In a worm gearbox, the space between the worm's rear bearing and the motor flange needs a part that does several jobs at once.
- It sits in a 28 mm bore of the aluminium case, which ends at the case's rear face. The bearing (6001, 28 outside) lies with its rear side 55 mm in from that face.
- It must hold the bearing against 550 N of rearward thrust and pass this to the flange, leaving 0.2 mm of play.
- It carries a 12 x 24 x 7 shaft seal next to the bearing, and a 25 x 1.5 O-ring must stop oil from creeping round the outside.
- It centres the flange, which has a 25 mm hole and is 6.35 thick. The motor's own pilot enters that hole 3 mm from the far side.
- A 20 mm coupling spins inside.

Everything asked for is round and on one axis, so this is a single sleeve, turned and bored from 6061 bar like the case round it.

It is 27.96 outside, a sliding fit in the 28 mm bore, and its front end stops 0.2 short of the bearing. At the rear it steps down to 24.96 for a 2.5 mm spigot that enters the flange and stays clear of the motor's pilot. The step takes the thrust: 550 N on 125 mm² is 4.4 MPa.

The front is bored 24 for the seal, 8 deep, so the seal sits 1.2 mm back from the bearing. Behind it the bore is 21.5, which clears the coupling by 0.75 all round and gives the seal a shoulder. The O-ring's groove, 25.7 across and 2 wide, squeezes the ring by 23 per cent. The wall under the groove is still 2.1 mm.

CAD program (CadQuery, mm):

```python
"""Worm sleeve. It takes the worm's rearward thrust, carries the lip seal and an O-ring, and centres the motor flange. Z is the worm's axis and points to the rear; the case's rear face lies at z = 44."""

import cadquery as cq

SLIP = 0.02
BEARINGS = {"608": (8, 22, 7, 12.5), "6000": (10, 26, 8, 15.1), "6001": (12, 28, 8, 17.1), "6002": (15, 32, 9, 20.4), "6004": (20, 42, 12, 27)}
CASE_REAR = 44
WORM_REAR = -19
WORM_SEAL = (12, 24, 7)
SLEEVE_GROOVE_D = 25.7
SLEEVE_GROOVE = (34, 36)
END_PLAY = 0.2
MOTOR_PILOT = 25

WORM_JOURNAL_END = WORM_REAR + BEARINGS["6001"][2]
SLEEVE_FRONT, SLEEVE_R, SLEEVE_BORE = WORM_JOURNAL_END + END_PLAY, (BEARINGS["6001"][1] - 2 * SLIP) / 2, 21.5
SLEEVE_OUTSIDE = [(SLEEVE_R - 0.5, SLEEVE_FRONT), (SLEEVE_R, SLEEVE_FRONT + 0.5), (SLEEVE_R, CASE_REAR), (MOTOR_PILOT / 2 - SLIP, CASE_REAR), (MOTOR_PILOT / 2 - SLIP, CASE_REAR + 2), (MOTOR_PILOT / 2 - 0.5, CASE_REAR + 2.5)]
SLEEVE_INSIDE = [(WORM_SEAL[1] / 2 + 0.4, SLEEVE_FRONT), (WORM_SEAL[1] / 2, SLEEVE_FRONT + 0.4), (WORM_SEAL[1] / 2, SLEEVE_FRONT + WORM_SEAL[2] + 1), (SLEEVE_BORE / 2, SLEEVE_FRONT + WORM_SEAL[2] + 1), (SLEEVE_BORE / 2, CASE_REAR + 2.5)]

groove = (
    cq.Workplane("XY", origin=(0, 0, SLEEVE_GROOVE[0]))
    .circle(SLEEVE_R + 0.5)
    .circle(SLEEVE_GROOVE_D / 2)
    .extrude(SLEEVE_GROOVE[1] - SLEEVE_GROOVE[0])
)

result = (
    cq.Workplane("XZ")
    .polyline([*SLEEVE_OUTSIDE, *reversed(SLEEVE_INSIDE)])
    .close()
    .revolve(360, (0, 0, 0), (0, 1, 0))
    .cut(groove)
)
```
